A fixed sleeve guides two rings that turn on it by hand, each with a 54 mm bore. Positions are ahead of its rear face, which seats on a tube's collar. That tube has a 36.35 mm pilot up to 18 mm, a plain 33.6 mm neck from 19 to 25 mm, and an M36 × 1.5 thread to 34 mm. A barrel with an M40 × 1.5 thread screws in from the front, ending at 35 mm.

The rear ring has two opposed 9.85 mm round noses, centred at 25 mm radius and ending at 21.6 mm. They start at 9.5 mm and go 5 mm forward in 90 degrees, with settings at 0, 30, 68 and 90 degrees. Water pulls each nose forward with 2.4 kN, and no setting may drift. The front ring's 7.85 mm noses, at 26 mm radius, start at 45 mm and go 5 mm back, with the same settings. Sprung 4.76 mm balls in the noses give the clicks. Everything is greased; 500 a year.

Four helical grooves of 20 mm lead, two for each ring, turn 90 degrees into 5 mm, and their blind ends are the stops. The rear ones climb at 7.3 degrees. Greased friction of about 0.1 holds only 5.7, so each setting has a notch 0.8 mm further forward, into which the pull draws the nose. A nose bears on about 5.3 × 5.3 mm of the notch's front wall: 2,400 / 28 = 86 MPa, against about 240 MPa yield for 6061-T6.

The sleeve is 57 mm long and 53.85 mm across, turned, milled and hard anodised. Dimples for the balls are only 0.35 mm deep, so a dry ball doesn't wedge. Under the rear grooves they leave 1.4 mm of wall.

A 36.5 mm bore centres it on the pilot. An M5 set screw bears on the plain neck, where it can't harm the thread, and a 6 mm blind hole takes a pin spanner.

The model, in CadQuery:

```python
"""Sleeve. Its front end is at z = 0 and its rear face, from which the brief measures, at z = 57."""

import cadquery as cq

TIP_X = -96
BARREL_X = -86
SLEEVE_X = -58
TUBE_X = -43
STEM_X = -21
PLAY = 0.15
SLEEVE_SET = ((5, 0.8), 8)
SPANNER_HOLE = (6, 3)
SLEEVE_D = 54
PILOT_D = 36.5
NOSE_THREAD, TUBE_THREAD = (36, 1.5), (40, 1.5)
SPIGOT_L = 7
TUBE_NOSE = 42
TUBE_NECK = (NOSE_THREAD[0] - 2.4, 17, 23)  # the sleeve's set screw bears here, below the thread's root
STEM_SCREW_Z, DETENT_ANGLES = 10.5, (0, 180)
CLICKS, CLICK_LEAD = (0, 30, 68, 90), 20  # 300, 500, 750 gpm at the working pressure of 5.2 bar, and flush; mm a turn
NOTCH = 0.8  # the water's thrust draws the noses into a notch at each click, which locks the cam
LINER_L = TUBE_X - BARREL_X
BARREL_L = LINER_L + SPIGOT_L
TIP_SCREW_Z = 50
SLEEVE_L = TUBE_X + TUBE_NOSE - SLEEVE_X
SLEEVE_SHOULDER, SLEEVE_PILOT = BARREL_X + BARREL_L - SLEEVE_X, TUBE_X + TUBE_NECK[1] - SLEEVE_X  # the barrel screws in from the front
SLEEVE_RELIEF = (TUBE_THREAD[0] + 0.4, SLEEVE_SHOULDER - 3, SLEEVE_SHOULDER)
SLEEVE_SET_Z, SLEEVE_SET_ANGLE = TUBE_X + sum(TUBE_NECK[1:]) / 2 - SLEEVE_X, 220
SLEEVE_HOLES = [(45, 18, *SPANNER_HOLE)]
STEM_CAM = dict(w=10, r=25, z=STEM_X + STEM_SCREW_Z - SLEEVE_X, lead=CLICK_LEAD, turn=CLICKS[-1])
TIP_CAM = dict(w=8, r=26, z=TIP_X + TIP_SCREW_Z - SLEEVE_X, lead=-CLICK_LEAD, turn=CLICKS[-1])
DIMPLE_D, DIMPLE_DEPTH = 5, 0.35


def radial(angle, r, z):
    """A place round the axis, with its own z pointing outward."""
    return cq.Location((0, 0, 0), (0, 0, 1), angle) * cq.Location((r, 0, z), (0, 1, 0), 90)


def blind_holes(holes, d):
    """Drilled toward the axis from a round of diameter d."""
    drills = []
    for angle, z, hole_d, depth in holes:
        drill = (
            cq.Workplane("XZ")
            .polyline([(0, -0.3 * hole_d), (hole_d / 2, 0), (hole_d / 2, depth + 1), (0, depth + 1)])
            .close()
            .revolve(360, (0, 0), (0, 1))
        )
        drills.append(drill.val().moved(radial(angle, d / 2 - depth, z)))
    return cq.Workplane().newObject(drills)


def cam_place(cam, r, angle, turn):
    """Where a ring's nose stands after turning clockwise, as seen from the rear."""
    return radial(angle - turn, r, cam["z"] - cam["lead"] * turn / 360)


def cam_section(plane, w):
    """A groove's section, about its centre line: round below it, with straight flanks above."""
    return (
        cq.Workplane(plane)
        .moveTo(-w / 2, w / 2)
        .lineTo(-w / 2, 0)
        .threePointArc((0, -w / 2), (w / 2, 0))
        .lineTo(w / 2, w / 2)
        .close()
    )


def cam_plunge(w, arc=360):
    """The same section, turned about the nose's axis."""
    return (
        cq.Workplane("XZ")
        .moveTo(0, -w / 2)
        .radiusArc((w / 2, 0), -w / 2)
        .lineTo(w / 2, w / 2)
        .lineTo(0, w / 2)
        .close()
        .revolve(arc, (0, 0), (0, 1))
        .val()
    )


def cam_groove(cam, angle):
    lead = cam["lead"]
    path = cq.Wire.makeHelix(abs(lead), abs(lead) * cam["turn"] / 360, cam["r"], lefthand=lead < 0)
    path = path.moved(
        cq.Location((0, 0, cam["z"]), (0, 0, 1), angle) * cq.Location((0, 0, 0), (1, 0, 0), 180 * (lead > 0))
    )
    cap = cam_plunge(cam["w"], 180)
    caps = []
    for end, way in ((0, -1), (1, 1)):
        point, tangent = path.positionAt(end), path.tangentAt(end)
        outward = cq.Vector(point.x, point.y, 0)
        caps.append(cap.moved(cq.Location(cq.Plane(point, (tangent * way).cross(outward), outward))))
    start, tangent = path.positionAt(0), path.tangentAt(0)
    across = cq.Vector(start.x, start.y, 0).cross(tangent)
    groove = cam_section(cq.Plane(start, across, tangent), cam["w"]).sweep(path, isFrenet=True)
    return groove.union(cq.Workplane().newObject(caps))


def notch_place(angle, turn):
    return cq.Location((0, 0, -NOTCH)) * cam_place(STEM_CAM, STEM_CAM["r"], angle, turn)


def dimple_r(cam, d=DIMPLE_D):
    """Radius to the centre of a ball of diameter d that lies in a dimple."""
    return cam["r"] - cam["w"] / 2 - DIMPLE_DEPTH + d / 2


notch = cam_plunge(STEM_CAM["w"])
ball = cq.Workplane().sphere(DIMPLE_D / 2).rotate((0, 0, 0), (0, 1, 0), -90).val()

sleeve = (
    cq.Workplane()
    .circle((SLEEVE_D - PLAY) / 2)
    .extrude(SLEEVE_L)
    .faces("<Z").edges().chamfer(1)
    .faces(">Z").edges().chamfer(0.5)
    .faces(">Z").workplane().cboreHole(NOSE_THREAD[0], PILOT_D, SLEEVE_L - SLEEVE_PILOT)
    .faces(">Z").edges(cq.selectors.RadiusNthSelector(0)).chamfer(0.7)
    .faces("<Z").workplane().hole(TUBE_THREAD[0], SLEEVE_SHOULDER)
)
relief_d, relief_z1, relief_z2 = SLEEVE_RELIEF
sleeve = sleeve.cut(
    cq.Workplane(origin=(0, 0, relief_z1)).circle(relief_d / 2).extrude(relief_z2 - relief_z1)
)

for angle in DETENT_ANGLES:
    for cam in (STEM_CAM, TIP_CAM):
        sleeve = sleeve.cut(cam_groove(cam, angle))
        dimples = [ball.moved(cam_place(cam, dimple_r(cam), angle, turn)) for turn in CLICKS]
        sleeve = sleeve.cut(cq.Workplane().newObject(dimples))
    notches = [notch.moved(notch_place(angle, turn)) for turn in CLICKS]
    sleeve = sleeve.cut(cq.Workplane().newObject(notches))

sleeve = sleeve.cut(blind_holes(SLEEVE_HOLES, SLEEVE_D - PLAY))
set_hole = (
    cq.Workplane(cq.Plane(radial(SLEEVE_SET_ANGLE, SLEEVE_D / 2, SLEEVE_SET_Z)))
    .circle(SLEEVE_SET[0][0] / 2)
    .extrude(-SLEEVE_D / 4)
)
sleeve = sleeve.cut(set_hole)

result = sleeve
```
